To stop a cart with two outstretched robot arms from tipping forward, a pair of these lies low at its rear, and each must weigh at least 28 kg and also serve as a shelf. Each rests on two lengthwise rails, 40 mm wide with centres 760 mm apart, whose upper slots take M6 slot nuts anywhere along their length; side panels stand 800 mm apart, and the pair has 560 mm of rail to share, one behind the other. The cart is used indoors and wiped clean, and 100 are needed a year.

Here weight is the function, so the material is plain S235 steel, laser-cut and powder-coated. A plate of 796 × 250 × 20 mm weighs 796 × 250 × 20 × 7.85e-6 = 31 kg. At 15 mm it would weigh 23 kg and miss the 28 asked for.

The 796 mm length leaves 2 mm to each side panel and covers nearly the full width of both rails. Two plates take 500 mm of the 560 mm of rail. One plate of double size would weigh 62 kg, too much to slide in by hand.

Four M6 countersunk screws hold it, on the rails' centre lines 760 mm apart and 160 mm apart along them. Their heads lie flush, so things slide on the shelf and a cloth doesn't catch. The corners have a 5 mm radius for the hands that fit it.

The part in build123d (millimetres):

```python
"""Shelf plate."""

from dataclasses import dataclass, replace
from build123d import *

CART_W = 800
BAR = 40
LEG_X = (CART_W - BAR) / 2
SHELF_L = CART_W - 4
SHELF_W = 250
SHELF_T = 20
SHELF_SCREWS = 160
PITCH = {2.5: 0.45, 3: 0.5, 4: 0.7, 5: 0.8, 6: 1, 10: 1.5}
CLEARANCE = {2.5: 2.9, 3: 3.4, 4: 4.5, 5: 5.5, 6: 6.6, 10: 11}
SUNK_HEAD = 2.24


def turned(profile):
    """A solid of revolution about z from (radius, z) points."""
    with BuildPart() as part:
        with BuildSketch(Plane.XZ):
            Polygon(*profile, align=None)
        revolve(axis=Axis.Z)
    return part.part


@dataclass
class Holes:
    """A pattern of like holes. Each enters at its place and runs along -z; `over` clears what stands in front of it."""
    places: list
    d: float
    depth: float
    kind: str = "drill"  # drill, ream or tap
    blind: bool = False
    head: tuple = None  # counterbore: diameter, depth
    sink: float = 0  # diameter of a 90 degree countersink
    over: float = 0
    pitch: float = 0  # of a fine thread

    def core(self):
        return round(self.d - (self.pitch or PITCH[self.d]), 2) if self.kind == "tap" else self.d

    def drilled(self):
        return self.depth + (3 * (self.pitch or PITCH[self.d]) if self.kind == "tap" and self.blind else 0)

    def tool(self):
        r = self.d / 2
        mouth = self.head[0] / 2 if self.head else self.sink / 2 + self.over if self.sink else r
        profile = [(0, self.over), (mouth, self.over)]
        if self.head:
            profile += [(mouth, -self.head[1]), (r, -self.head[1])]
        elif self.sink:
            profile.append((r, r - self.sink / 2))
        profile.append((r, -self.depth))
        if self.drilled() > self.depth:
            profile += [(self.core() / 2, -self.depth), (self.core() / 2, -self.drilled())]
        return turned(profile + [(0, -self.drilled())])

    def at(self, seat):
        return replace(self, places=[seat * p for p in self.places])


def drills(patterns):
    """The solids that these holes take away."""
    return [tool.moved(p) for holes in patterns for tool in [holes.tool()] for p in holes.places]


def sunk(places, screw, depth, over=0):
    return Holes(places, CLEARANCE[screw], depth, sink=SUNK_HEAD * screw, over=over)


def shelf_holes():
    return [sunk([Pos(i * LEG_X, j * SHELF_SCREWS / 2, SHELF_T) for i in (-1, 1) for j in (-1, 1)], 6, SHELF_T)]


holes = drills(shelf_holes())
with BuildPart() as plate:
    with BuildSketch():
        RectangleRounded(SHELF_L, SHELF_W, 5)
    extrude(amount=SHELF_T)
    add(holes, mode=Mode.SUBTRACT)

result = plate.part
```
